Design the moving table of a ball screw slide. Datum: the screw's axis in the carriage's left face.

Two 12 mm shafts run at y ±29, level with the axis, in plain bushes 12 x 15 x 12 mm, two to a shaft, pressed in. The ball nut has a 24 mm body 22 mm long and, at its left, a 40 mm flange, 6 mm thick, with flats 25 mm apart above and below. Four M3 x 12 screws hold it on a 32 mm circle, 30 degrees from the horizontal. Both end faces are hard stops, so nothing may stand out of them.

The top, 17.5 mm above the axis, takes fixtures with four M4 screws, 30 mm apart along the travel and 60 across. Each side takes a switch flag on two M4 screws, 30 mm apart. The base lies 21.5 mm below the axis. Length at most 58 mm, width 90.

Loads: 490 N down; 147 N along the travel, 50 mm above the top; 1.27 kN at stall. 1,500 a year.

Tilting decides the length: 147 N at 67.5 mm from the axis is 9.9 N m. In a block 50 mm long, with the bushes 0.5 mm inside the faces, their middles are 37 mm apart and each carries 134 N. A stall at the top, 17.5 mm from the axis, is 22.2 N m and puts 300 N on each, of the 2 kN that a bush bears.

I mill it from 6061-T6, 80 x 50 x 33.5 mm, and anodise it black. The nut's bore and both 15 mm bush bores go right through and are cut in one set-up, so they are parallel and each pair of bushes is in line.

A pocket 10.2 mm deep takes the flange and leaves the M3 heads 1.2 mm below the stop face. Two M4 set screws from the top bear on the flange's upper flat and keep it from turning.

The fixture holes are tapped 8 mm and drilled 9.1 mm deep with a flat-bottomed drill, which leaves 0.9 mm above the bush bores; a common drill's point is 1 mm long and would break through. The side holes, 7.1 mm deep, end 0.9 mm from the fixture threads and need the same drill. The underside clears the base by 5.5 mm.

CAD program (build123d, mm):

```python
"""Carriage. The origin is on the screw's axis, in the left face. x runs across (the brief's y), y up, and z along the travel to the right."""

import math
from build123d import *

WIDTH = 80
SHAFT_Y = 29
EDGE = 0.3  # broken edges, and the mouths of screw holes and bush bores
LEAD_IN = 0.5  # mouths of the nut's bore
CORNER_R = 0.5
PITCH = {3: 0.5, 4: 0.7, 5: 0.8}
CARRIAGE_L, CARRIAGE_H, TABLE_UP = 50, 33.5, 17.5
TABLE_PITCH_X, TABLE_PITCH_Y = 30, 60
SIDE_HOLE_DOWN = 6
TABLE_TAPPED, TABLE_DRILLED = 8, 9.1  # M4 for the load
SIDE_TAPPED, SIDE_DRILLED = 6, 7.1  # M4 for a switch flag or cable clip
LOCK_AT, LOCK_PITCH = 7, 16  # holes for the set screws on the nut's flange
POCKET_D, POCKET_W, POCKET_DEEP, POCKET_R = 40.6, 26.4, 10.2, 3.5  # the nut's flange and screws lie sunk
NUT_TAPPED, NUT_DRILLED = 7.5, 9
BUSH_D = 15
NUT_D = 24
NUT_FLATS = 25
NUT_PCD, NUT_HOLE_ANGLE = 32, 30
NUT_HOLES = [(i * NUT_PCD / 2 * math.cos(math.radians(NUT_HOLE_ANGLE)), j * NUT_PCD / 2 * math.sin(math.radians(NUT_HOLE_ANGLE))) for i in (-1, 1) for j in (-1, 1)]
HIGH = (Align.CENTER, Align.CENTER, Align.MAX)
SIDES = (-1, 1)


def facing(point, normal):
    """The place of a hole or screw on a face with that outward normal."""
    return Plane(origin=point, z_dir=normal).location


def bore(d, depth, lead_in=LEAD_IN):
    """A flat-bottomed hole with a chamfered mouth, at the current locations."""
    Cylinder(d / 2, depth, align=HIGH, mode=Mode.SUBTRACT)
    if lead_in:
        Cone(d / 2, d / 2 + lead_in, lead_in, align=HIGH, mode=Mode.SUBTRACT)


def tapped_hole(m, tapped, drilled):
    bore(m, tapped, EDGE)
    bore(m - PITCH[m], drilled, 0)


def end_edges(part):
    """The outlines of the lowest and the highest face."""
    faces = part.faces().sort_by(Axis.Z)
    return faces[0].outer_wire().edges() + faces[-1].outer_wire().edges()


SHAFT_SPOTS = [(s * SHAFT_Y, 0) for s in SIDES]
TABLE_ROWS = [(CARRIAGE_L + s * TABLE_PITCH_X) / 2 for s in SIDES]


def flange_pocket():
    with BuildSketch() as pocket:
        Circle(POCKET_D / 2)
        Rectangle(WIDTH, POCKET_W, mode=Mode.INTERSECT)
        fillet(pocket.vertices().filter_by(lambda v: abs(v.Y) > 1), POCKET_R)
    return pocket.sketch


pocket = flange_pocket()
with BuildPart() as carriage:
    with BuildSketch():
        with Locations((0, TABLE_UP - CARRIAGE_H / 2)):
            RectangleRounded(WIDTH, CARRIAGE_H, CORNER_R)
    extrude(amount=CARRIAGE_L)
    chamfer(end_edges(carriage), EDGE)
    extrude(pocket, amount=POCKET_DEEP, dir=(0, 0, 1), mode=Mode.SUBTRACT)
    chamfer(carriage.faces().sort_by(Axis.Z)[0].inner_wires()[0].edges(), EDGE)
    with Locations((0, 0, CARRIAGE_L), facing((0, 0, POCKET_DEEP), (0, 0, -1))):  # H7 for the ball nut
        bore(NUT_D, CARRIAGE_L - POCKET_DEEP)
    with Locations(*[facing((x, y, POCKET_DEEP), (0, 0, -1)) for x, y in NUT_HOLES]):
        tapped_hole(3, NUT_TAPPED, NUT_DRILLED)
    for z, out in ((0, -1), (CARRIAGE_L, 1)):  # H7 right through, so that both bushes are in line
        with Locations(*[facing((x, y, z), (0, 0, out)) for x, y in SHAFT_SPOTS]):
            bore(BUSH_D, CARRIAGE_L, EDGE)
    with Locations(*[facing((s * TABLE_PITCH_Y / 2, TABLE_UP, z), (0, 1, 0)) for s in SIDES for z in TABLE_ROWS]):
        tapped_hole(4, TABLE_TAPPED, TABLE_DRILLED)
    with Locations(*[facing((s * WIDTH / 2, TABLE_UP - SIDE_HOLE_DOWN, z), (s, 0, 0)) for s in SIDES for z in TABLE_ROWS]):
        tapped_hole(4, SIDE_TAPPED, SIDE_DRILLED)
    with Locations(*[facing((s * LOCK_PITCH / 2, TABLE_UP, LOCK_AT), (0, 1, 0)) for s in SIDES]):
        bore(4, TABLE_UP - NUT_FLATS / 2, EDGE)

result = carriage.part
```
